Reed switches outside an air cylinder sense a ring magnet that travels with the piston. This part carries the magnet and belongs to the clamped piston stack.

Interfaces, measured from the piston's rear face:

- Magnet: brittle bonded ferrite, 31 mm outside, 21 mm inside, 4 mm long, lying against the piston. It must be trapped but never clamped.
- Rear rod: its shoulder bears at 6.1 mm, and an 8.97 mm pilot passes through. Clamp force is 7.5 kN.
- Cylinder bore: 32 mm, not to be touched.
- Rubber end bumper: a ring from 15 to 26 mm in diameter that meets the rear side, with a peak of 2.9 kN.

The part must not divert the magnet's field. Quantity: 3,000 a year.

Clamp force has to bypass the magnet. A hub, 20.8 mm in diameter and 4.2 mm long, passes through the magnet and bears on the piston. It leaves 0.2 mm of play both along and across, so the ferrite carries no clamp load.

Behind it, a 31.5 mm flange covers the magnet and stays 0.25 mm clear of the bore. It fills the remaining 1.9 mm up to the rod's shoulder. The bumper reaches 2.6 mm beyond the hub. About 54% of the 2.9 kN falls there, some 24 N per millimetre of hub edge at a lever of 1.3 mm, which bends the flange to about 50 MPa.

The material is 6061-T6, which does not divert the field. Hub, flange and 9 mm bore are turned in one chucking, so they run true on the pilot.

The part in build123d (millimetres):

```python
"""Magnet holder. z = 0 is the end of the hub, which bears on the piston."""

from build123d import *

BORE = 32
STROKE = 30
EDGE = 0.3  # broken edges and small lead-ins
BODY_L = 34.5 + STROKE
CLIP_GROOVE_W = 1.7
CLIP_LAND = 2.6
PILOT_D = 9
FLANGE_T = 3.9
CUSHION_T = 3
PISTON_D, PISTON_L = BORE - 0.5, 6
MAGNET_HOLE_D = 21
MAGNET_T = 4
MAGNET_PLAY = 0.2
CLIP_DEPTH = CLIP_LAND + CLIP_GROOVE_W
SEAT_DEPTH = CLIP_DEPTH + FLANGE_T
HOLDER_L = BODY_L - STROKE - 2 * (SEAT_DEPTH + CUSHION_T) - PISTON_L
HUB_D, HUB_L = MAGNET_HOLE_D - MAGNET_PLAY, MAGNET_T + MAGNET_PLAY
STANDING = (Align.CENTER, Align.CENTER, Align.MIN)


def disc(d, z, length, mode=Mode.ADD):
    """A round step or bore on the axis, from z upward."""
    with Locations((0, 0, z)):
        Cylinder(d / 2, length, align=STANDING, mode=mode)


def rims(piece, *wanted):
    """The circular edges of the given (diameter, z)."""
    circles = piece.edges().filter_by(GeomType.CIRCLE)
    return [e for e in circles for d, z in wanted if abs(2 * e.radius - d) + (e.arc_center - Vector(0, 0, z)).length < 1e-4]


with BuildPart() as holder:
    disc(HUB_D, 0, HUB_L)
    disc(PISTON_D, HUB_L, HOLDER_L - HUB_L)
    Hole(PILOT_D / 2)
    chamfer(rims(holder, (HUB_D, 0), (PISTON_D, HUB_L), (PISTON_D, HOLDER_L), (PILOT_D, 0), (PILOT_D, HOLDER_L)), EDGE)

result = holder.part
```
